This part carries the front roller of a 3.3 kg robot vacuum cleaner and lets it swivel freely. It also has to help the nose over 8 mm door strips, because the small roller alone would jam against them.

Heights are from the floor, other sizes from the vertical swivel axis.

- Roller: barrel-shaped, 22 mm in diameter at the middle and 18 at the ends, 24.6 mm long over its hubs. It turns on a 3 mm steel pin, 32 mm long, 8 mm behind the axis and 11 mm up.
- Stem: 4 mm steel, on the axis. Its foot reaches down to 26.5 mm, and its 6.5 mm collar rests on this part at 34 mm.
- Well in the chassis: at least 43.3 mm in diameter, roof at 36 mm.

Set down nose first, the robot puts its whole 32 N here. The wheels can push it against a strip with up to 26 N. Expect grit and hair. 50,000 a year.

An 8 mm edge meets a 22 mm roller at 74 degrees, so something with a flatter slope must touch it first. The front of the fork is a dome of about 28.5 mm radius, which meets that edge at 31 degrees. On the centre line it ends 4.3 mm over the floor, just ahead of the roller.

PA6 is tough and slides well on edges. It is injection moulded, with two side pins for the axle holes. Dome and rim are 1.8 mm thick, and the dome is hollow to keep the walls even.

A hood encloses the roller's top and front and stays open at the rear. It leaves about 0.3 mm beside each hub.

The cheeks hold the pin in 2.95 mm holes, a press fit. At 32 N the pressure is 32 / (2 x 3.4 x 3) = 1.6 MPa.

The stem is pressed 7.5 mm deep into a 3.92 mm bore. The rim is 41.6 mm across and turns freely in the well.

The model, in CadQuery:

```python
"""Castor fork."""

import math

import cadquery as cq

DRAFT = 0.75
COVER = 1.8  # thickness of the dome and the rim
CASTOR_WELL = 22
TRAIL = 8
CASTOR_R = 11
CASTOR_W = 24
FORK_R = 20.8
DOME_Z = 4
FORK_Z = 13
FORK_TOP = 34
STEM_D = 4
AXLE_BORE = 2.95
SLOPE = math.tan(math.radians(DRAFT))


def turned(*profile):
    """A profile of (radius, z) revolved about z."""
    return cq.Workplane("XZ").polyline(profile).close().revolve(360, (0, 0), (0, 1))


def hood(grow):
    """The roller's room, open at the rear."""
    x, y, waist = CASTOR_W / 2 + 0.6 + grow, TRAIL - CASTOR_R - 0.7 - grow, TRAIL - CASTOR_R + 1.3 - grow
    plan = [(x, waist), (x, CASTOR_WELL), (-x, CASTOR_WELL), (-x, waist), (-6, y), (6, y)]
    # the plan holds at FORK_Z; the foot is wider by the draft
    return (
        cq.Workplane("XY")
        .polyline(plan)
        .close()
        .offset2D(FORK_Z * SLOPE, "intersection")
        .extrude(2 * CASTOR_R + 0.7 + grow, taper=DRAFT)
    )


def fork_nose(inset):
    """A dome about the stem, from the fork's rim back to the cheeks; with an inset, its hollow."""
    rise, side = FORK_Z - DOME_Z, CASTOR_WELL + 1
    r = (FORK_R ** 2 + rise ** 2) / (2 * rise)
    top, back = FORK_Z + inset, TRAIL - 3 - inset
    block = (
        cq.Workplane("YZ")
        .polyline([(-side, 0), (back - top * SLOPE, 0), (back, top), (-side, top)])
        .close()
        .extrude(side, both=True)
    )
    return cq.Workplane("XY", origin=(0, 0, DOME_Z + r)).sphere(r - inset).intersect(block)


fork = (
    cq.Workplane("XY", origin=(0, 0, FORK_Z))
    .circle(FORK_R + 1)
    .extrude(COVER)
    .union(hood(2))
    .intersect(
        turned((0, FORK_Z), (FORK_R, FORK_Z), (FORK_R - (FORK_TOP - FORK_Z) * SLOPE, FORK_TOP), (0, FORK_TOP))
    )
)

# the domed nose rides up on a step, so that its edge meets the roller low down
fork = fork.union(fork_nose(0)).cut(fork_nose(COVER).cut(hood(2))).cut(hood(0))

# axle cheeks, narrowing downwards
cheek_in, cheek_out = CASTOR_W / 2 + 0.6, 16
cheeks = (
    cq.Workplane("XY")
    .pushPoints([((cheek_in + cheek_out) / 2, 0), (-(cheek_in + cheek_out) / 2, 0)])
    .rect(cheek_out - cheek_in, 2 * 3.6)
    .extrude(FORK_Z - (CASTOR_R - 3.3), taper=DRAFT)
    .rotate((0, 0, 0), (1, 0, 0), 180)
    .translate((0, TRAIL, FORK_Z))
)
fork = fork.union(cheeks)

# stem boss
boss_foot = 2 * CASTOR_R + 2
fork = fork.union(
    turned((0, boss_foot), (4 + (FORK_TOP - boss_foot) * SLOPE, boss_foot), (4, FORK_TOP), (0, FORK_TOP))
)

# stem bore, with a lead-in at its mouth and a tapered end
bore_r = (STEM_D - 0.08) / 2
fork = fork.cut(
    turned(
        (0, FORK_TOP),
        (bore_r + 0.3, FORK_TOP),
        (bore_r, FORK_TOP - 0.3),
        (bore_r, FORK_TOP - 7.5),
        (bore_r - 2 * math.tan(math.radians(5)), FORK_TOP - 9.5),
        (0, FORK_TOP - 9.5),
    )
)

# axle bore
fork = fork.cut(
    cq.Workplane("YZ").center(TRAIL, CASTOR_R).circle(AXLE_BORE / 2).extrude(20, both=True)
)

result = fork
```
